Under each rear rotor of a spraying drone a toothed disc spins at up to 15,000 rpm and throws liquid off its rim. A fixed cover above it must keep the rotor's wash off the disc and let the liquid through.

Datum: the disc's axis at the lower face of the motor housing, which is 44 mm across; z downward.
- Motor: two M3 screws at y ±8, also holding the cover; an 8 mm opening round the shaft.
- Liquid drops from a 4 mm drilling at x 17.5 into the disc's well.
- Disc: 84 mm across; its hub, 10 mm across, starts at z 10, its teeth at z 14. Droplets must leave sideways, unhindered.
- Pesticide and fertiliser, knocks from stalks, frequent rinsing.
- 6,000 a year.

Acetal takes knocks, absorbs little water and moulds well in thin walls, and 6,000 a year supports a simple open-and-shut mould. The cover is a shallow bell with walls of about 2 mm.

It is 88 mm across without its ribs, so it overlaps the disc by 2 mm all round. The skirt stops at z 13, 1 mm above the teeth. That shields the disc's top and leaves the whole rim free to throw droplets. The roof is flat out to a radius of 21 mm, where it lies on the housing, then slopes so that rinse water runs off.

The liquid hole is 6 mm for a 4 mm drilling, so a small misalignment does not put the stream on the plastic. Two 3.4 mm holes take the motor's screws. Forty-eight short upright ribs ring the skirt, with slight draft to leave the mould.

CAD program (CadQuery, mm):

```python
"""Disc shroud. The origin is the brief's datum, but z points up here, so the skirt ends at z -13."""

import cadquery as cq

CLEAR = {3: 3.4, 4: 4.5, 5: 5.5, 6: 6.6}
CHANNEL_X = 17.5
SPIN_SCREW_Y = 8
SHROUD_D = 88
SHROUD_H = 13
SHROUD_WALL = 2
SHROUD_RIBS = 48


def spun(profile, corner, radius):
    """Revolves a profile of (radius, z) about z, with one corner rounded."""
    sketch = (
        cq.Sketch()
        .polygon([*profile, profile[0]])
        .vertices(cq.selectors.NearestToPointSelector((*corner, 0)))
        .fillet(radius)
        .reset()
    )
    return cq.Workplane("XZ").placeSketch(sketch).revolve(360, (0, 0, 0), (0, 1, 0))


def shroud_room():
    r = SHROUD_D / 2 - SHROUD_WALL
    corner = (r - 0.9, -5.7)
    return spun([(0, -SHROUD_H), (r, -SHROUD_H), corner, (21, -SHROUD_WALL), (0, -SHROUD_WALL)], corner, 1)


r, w = SHROUD_D / 2, SHROUD_WALL
rib = (
    cq.Workplane("XY", origin=(0, 0, -SHROUD_H))
    .polyline([(r - 1.9, -1.8), (r + 0.9, -1), (r + 0.9, 1), (r - 1.9, 1.8)])
    .close()
    .extrude(SHROUD_H - 6, taper=1)
)
ribs = cq.Workplane("XY").polarArray(0, 0, 360, SHROUD_RIBS).eachpoint(rib.val())

corner = (r - 1, -4)
shroud = (
    spun([(4, -SHROUD_H), (r, -SHROUD_H), corner, (21, 0), (4, 0)], corner, 2.4)
    .rotate((0, 0, 0), (0, 0, 1), 180 / SHROUD_RIBS)
    .union(ribs)
    .cut(shroud_room())
)
holes = (
    cq.Workplane("XY")
    .pushPoints([(CHANNEL_X, 0)])
    .circle(6 / 2)
    .pushPoints([(0, SPIN_SCREW_Y), (0, -SPIN_SCREW_Y)])
    .circle(CLEAR[3] / 2)
    .extrude(-w)
)

result = shroud.cut(holes)
```
